Background: the free end of a large drive pinion runs in a separable roller bearing, 120 × 165 × 27 mm. The inner ring is already on the pinion when it goes in. This part brings the outer ring and rollers, and closes the housing.

- Fits a plate 30 mm thick with a 185 mm bore and four M8 on 210 mm, at 45°
- The outer ring must end level with the plate's inner face
- Slides on along the axis as the last step, and comes off for service
- Radial load up to 80 kN; bearing and bore must share one axis
- Needs a point for greasing, thread M6
- Toward the table's axis, a swinging cheek leaves 156 mm from the pinion's axis
- Dust and spatter outside
- Quantity: 8 a year

Everything that matters here is round and shares one axis, so the cap is turned from C45 bar. The spigot and the bearing seat are ground in one chucking, which keeps them concentric.

The spigot fills the plate's 30 mm. A 3 mm step behind the 27 mm outer ring brings the ring level with the inner face, and the step's 155 mm bore supports it only near its rim. Between seat and spigot 10 mm of steel remain, backed by the plate; 80 kN on 165 × 27 mm is 18 MPa.

The flange is 12 mm thick and 228 mm across, enough to cover the screws on 210 mm and well inside the 156 mm limit. It is closed, which keeps dust out. The M6 grease hole goes through it 70 mm from the centre, inside the step, so grease reaches the rollers.

A plain flange would leave nothing to draw the cap off by for service: it lies flat on the plate, and the 30 mm spigot has only 0.03 mm of play in the bore. So two M8 threads go through the flange on the 210 mm circle, at 0° and 180°; two screws in them press on the plate and push the cap off. Screws 45 mm long, threaded right up to the head, reach through the 12 mm flange and push the spigot out over its full 30 mm. Between services, a set screw M8 × 10 in each thread keeps spatter out.

The model, in build123d:

```python
"""Hood cap. Takes the bearing's outer ring with its rollers on the bench, and slides with them over the inner ring on the fitted pinion, whose rib keeps them in."""

import math
from collections import namedtuple
from build123d import *

def sin(angle):
    return math.sin(math.radians(angle))


def cos(angle):
    return math.cos(math.radians(angle))


def face(way, level=0):
    """The plane at that coordinate, looking along way ("+X" to "-Z")."""
    axis = "XYZ".index(way[1])
    normal = [(way[0] == "+") * 2 - 1 if k == axis else 0 for k in range(3)]
    return Plane([level * (k == axis) for k in range(3)], x_dir=(0, 1, 0) if axis == 0 else (1, 0, 0), z_dir=normal)


def on(way, level, points=((0, 0),)):
    """Places on a face; each point gives the two other coordinates in the order x, y, z."""
    plane, axis = face(way), "XYZ".index(way[1])
    return [Plane((*p[:axis], level, *p[axis:]), x_dir=plane.x_dir, z_dir=plane.z_dir).location for p in points]


def circle(pcd, count, start=0, centre=(0, 0)):
    """A bolt circle; count may be a list of angles."""
    angles = [start + k * 360 / count for k in range(count)] if isinstance(count, int) else count
    return [(centre[0] + pcd / 2 * cos(a), centre[1] + pcd / 2 * sin(a)) for a in angles]


LEAD_IN = 0.5
SNUG = 0.01
SLIDE = 0.03
HOOD_T = 30
HOOD_BORE = 185
HOOD_CAP_T = 12
HOOD_SCREWS = circle(210, 4, 45)
HOOD_JACKS = circle(210, 2)  # screws in these threads press on the plate and push the cap off
HOOD_NIPPLE = (70, 0)
PINION_BEARING = (120, 165, 27)
PITCH = {3: 0.5, 4: 0.7, 5: 0.8, 6: 1, 8: 1.25, 10: 1.5, 12: 1.75, 16: 2, 20: 2.5, 24: 3}
CLEAR = {3: 3.4, 4: 4.5, 5: 5.5, 6: 6.6, 8: 9, 10: 11, 12: 13.5, 16: 17.5, 20: 22, 24: 25}
Cut = namedtuple("Cut", "kind places d depth more")


def spun(profile, places=(Location(),), mode=Mode.ADD):
    """A profile of (diameter, z) revolved about the z axis of each place."""
    solid = Solid.revolve(Face(Wire.make_polygon([(d / 2, 0, z) for d, z in profile])), 360, Axis.Z)
    add([solid.moved(place) for place in places], mode=mode)


def keep_blank(piece):
    if not hasattr(piece, "cuts"):
        piece.blank, piece.cuts = piece.part, []


def noted(piece, *cut):
    """Keeps the blank as it comes to the machine, and the list of what is cut from it."""
    keep_blank(piece)
    piece.cuts.append(Cut(*cut))


def drill(piece, places, d, depth, kind="drill", point=0.18):
    noted(piece, kind, places, d, depth, None)
    spun([(0, 0), (d, 0), (d, -depth), (0, -depth - point * d)], places, Mode.SUBTRACT)


def tap(piece, places, d, depth):
    """A thread at its major diameter, over a core hole that is three pitches deeper."""
    noted(piece, "tap", places, d, depth, None)
    core, floor = d - PITCH[d], -depth - 3 * PITCH[d]
    spun([(0, 0), (d, 0), (d, -depth), (core, -depth), (core, floor), (0, floor - 0.18 * core)], places, Mode.SUBTRACT)


def done(piece, **stock):
    """The finished shape, which carries its blank, its cuts and the sizes of its stock."""
    part = piece.part
    part.blank, part.cuts, part.stock = piece.blank, piece.cuts, stock
    return part


def turned(outside, inside=()):
    """Revolves a turned piece; both profiles are (diameter, z) with z rising."""
    spun([*outside, *(inside[::-1] or [(0, outside[-1][1]), (0, outside[0][1])])])
    return {"outside": outside, "inside": list(inside)}


def barrel(d, z0, z1, edge=LEAD_IN):
    return [(d - 2 * edge, z0), (d, z0 + edge), (d, z1 - edge), (d - 2 * edge, z1)]


def bored(d, z0, z1):
    return [(d + 2 * LEAD_IN, z0), (d, z0 + LEAD_IN), (d, z1 - LEAD_IN), (d + 2 * LEAD_IN, z1)]


d, step = PINION_BEARING[1] - SNUG, HOOD_T - PINION_BEARING[2]
outside, socket = barrel(228, -HOOD_CAP_T, 0) + barrel(HOOD_BORE - SLIDE, -LEAD_IN, HOOD_T)[1:], [(24, 0), (d - 10, 0), (d - 10, step), (d, step), *bored(d, step, HOOD_T)[2:]]
with BuildPart() as cap:
    stock = turned(outside)
    spun([(0, 0), *socket[1:], (0, HOOD_T)], mode=Mode.SUBTRACT)
    drill(cap, on("-Z", -HOOD_CAP_T, HOOD_SCREWS), CLEAR[8], HOOD_CAP_T)
    tap(cap, on("-Z", -HOOD_CAP_T, [HOOD_NIPPLE]), 6, HOOD_CAP_T + 2)
    tap(cap, on("-Z", -HOOD_CAP_T, HOOD_JACKS), 8, HOOD_CAP_T + 2)

result = done(cap, **stock, socket=socket)
```
